Design the sheet for a magnet rotor's core. A rotor takes 128 of them, stacked 64 mm long in two equal packs, so the year's need is 1,536,000.

The shaft is 32.04 mm across where the sheets sit. Its key is 10 mm wide, with its top 19 mm from the axis. Each pack carries ten glued magnets, 4 mm thick, each spanning 32° with radial sides, on a round seat of 36.5 mm radius. The magnets must be spaced evenly without a fixture.

To smooth the torque, the two rows of magnets must stand 4° apart round the shaft, although both packs share the one straight key. Peak torque is 28.7 N m. The sheets are slid on by hand, a pack at a time.

A 64 mm stack of 128 sheets makes each 0.5 mm. I use M400-50A, stamped with bore, keyway and outline in one stroke, so that they stay true to each other, and then phosphated.

The bore is 32.1 mm, which leaves 0.06 mm of play to slide a pack on. The keyway is 10.1 mm wide and clears the key's top by 0.3 mm. At peak torque the key pushes each sheet with about 13 N.

Ten pips on the 73 mm rim space the magnets. The magnets leave 4° between them, 2.5 mm at the rim, and each pip is 2.3 mm wide. It stands 1 mm high, well under the magnet's 4 mm.

The keyway lies 2° off the nearest pip. With one pack turned over, its pips move 2° the other way, and the rows stand 4° apart. One die then serves both packs.

CAD program (OpenSCAD, mm):

```openscad
// Rotor lamination.

$fn = 96;

SHEET = 0.5;
CORE_R = 36.5;
POLES = 10;
SKEW = 4;
PIP_WIDE = 2.3;
PIP_HIGH = 1;
STACK_PLAY = 0.1;
ROTOR_KEY = [10, 8, 63, 5];
SEAT_D = 32;

module rounded_rectangle(size, r) {
    offset(r = r)
        square([size[0] - 2 * r, size[1] - 2 * r], center = true);
}

// The keyway in a piece on the shaft, 0.3 over the key.
module key_notch(key, bore, play) {
    width = key[0] + play;
    bottom = bore / 4;
    top = bore / 2 - key[3] + key[1] + 0.3;
    translate([0, (bottom + top) / 2])
        rounded_rectangle([width, top - bottom], 0.3);
}

linear_extrude(height = SHEET)
    difference() {
        union() {
            circle(r = CORE_R, $fn = 360);
            for (i = [0 : POLES - 1])  // pips that space the magnets
                rotate(180 / POLES + SKEW / 2 + i * 360 / POLES)
                    translate([CORE_R, 0])
                        rounded_rectangle([2 * PIP_HIGH, PIP_WIDE], 0.4);
        }
        circle(d = SEAT_D + STACK_PLAY, $fn = 360);
        key_notch(ROTOR_KEY, SEAT_D, STACK_PLAY);
    }
```
